The vehicle's name must be readable from ahead, on a white field of at least 350 × 120 mm, set low in its front guard.

Where it goes: a level steel step, 3 mm thick, joins the guard's two upright tubes. The tubes leave 421 mm between them. Two 4.5 mm holes in the step, 300 mm apart, lie 15 mm behind its front edge. The guard's foremost point is 52 mm ahead of that edge, and the sign must stay behind it.

What it meets: rain, mud, and a shove of 100 N at its upper edge. It should come off for repainting.

Number: 20 a year.

One folded sheet gives both the field and its foot. I use 3.04 mm aluminium 5052, which folds without cracking and doesn't rust where mud scratches the white powder coat.

The sign is 410 wide, so 5 mm stays free beside each tube. The upright face is 147 high. The foot is 52 deep and lies on the step, with two holes for M4 screws 300 apart. The face stands 24 mm ahead of the step's edge, well behind the guard's foremost point.

A shove of 100 N at the top makes 14.7 N m at the fold. Over 410 × 3.04 mm that is 23 MPa, about an eighth of the yield, so the face needs no ribs or side folds. The foot sets the thickness: its two screws hold it 13 mm from its rear edge, where only some 34 mm of sheet bends at each. Half the moment makes about 140 MPa there, against a yield of 193; in 1.9 mm sheet it would make about 360, and the foot would bend for good. Laser and press brake make it without any tool of its own.

The part in FreeCAD (millimetres):

```python
"""Name plate, where it stands on the vehicle: x points ahead from the vehicle's middle, z up from the ground. The step's front edge is at x = 1018, its top at z = 558.04."""

import math
import FreeCAD as App
import Part
from FreeCAD import Vector

SHEET = 3.04  # the step's and the sign's; a foot of 1.9 would yield at its screws
CLEAR = {3: 3.4, 4: 4.5, 5: 5.5, 6: 6.6, 8: 9, 10: 11, 12: 13.5}
HULL_BEND = 4
STEP_Z = 555
SIGN_X = 1042
SIGN_TOP = 705
SIGN_W = 410
SIGN_SCREWS = [(1003, -150), (1003, 150)]
SIGN_LINE = [(990, STEP_Z + SHEET), (SIGN_X, STEP_Z + SHEET), (SIGN_X, SIGN_TOP)]


def folded(line, t, radius, width):
    """Sheet folded up once along y: one face follows the line (x, z), the metal lies to its left."""
    (x0, z0), (x1, _), (_, z1) = line
    y = -width / 2
    outer = radius + t
    cx, cz = x1 - outer, z0 + outer  # the bend's axis
    diagonal = math.sqrt(0.5)

    def bend(r):
        start = Vector(cx, y, cz - r)
        middle = Vector(cx + r * diagonal, y, cz - r * diagonal)
        end = Vector(cx + r, y, cz)
        return start, middle, end

    o1, o2, o3 = bend(outer)
    i1, i2, i3 = bend(radius)
    foot, foot_top = Vector(x0, y, z0), Vector(x0, y, z0 + t)
    top, top_back = Vector(x1, y, z1), Vector(x1 - t, y, z1)
    profile = Part.Wire([
        Part.LineSegment(foot, o1).toShape(),
        Part.Arc(o1, o2, o3).toShape(),
        Part.LineSegment(o3, top).toShape(),
        Part.LineSegment(top, top_back).toShape(),
        Part.LineSegment(top_back, i3).toShape(),
        Part.Arc(i3, i2, i1).toShape(),
        Part.LineSegment(i1, foot_top).toShape(),
        Part.LineSegment(foot_top, foot).toShape(),
    ])
    return Part.Face(profile).extrude(Vector(0, width, 0))


sign = folded(SIGN_LINE, SHEET, HULL_BEND, SIGN_W)
for x, y in SIGN_SCREWS:
    sign = sign.cut(Part.makeCylinder(CLEAR[4] / 2, SHEET, Vector(x, y, SIGN_LINE[0][1])))

result = sign
Part.show(result)
```
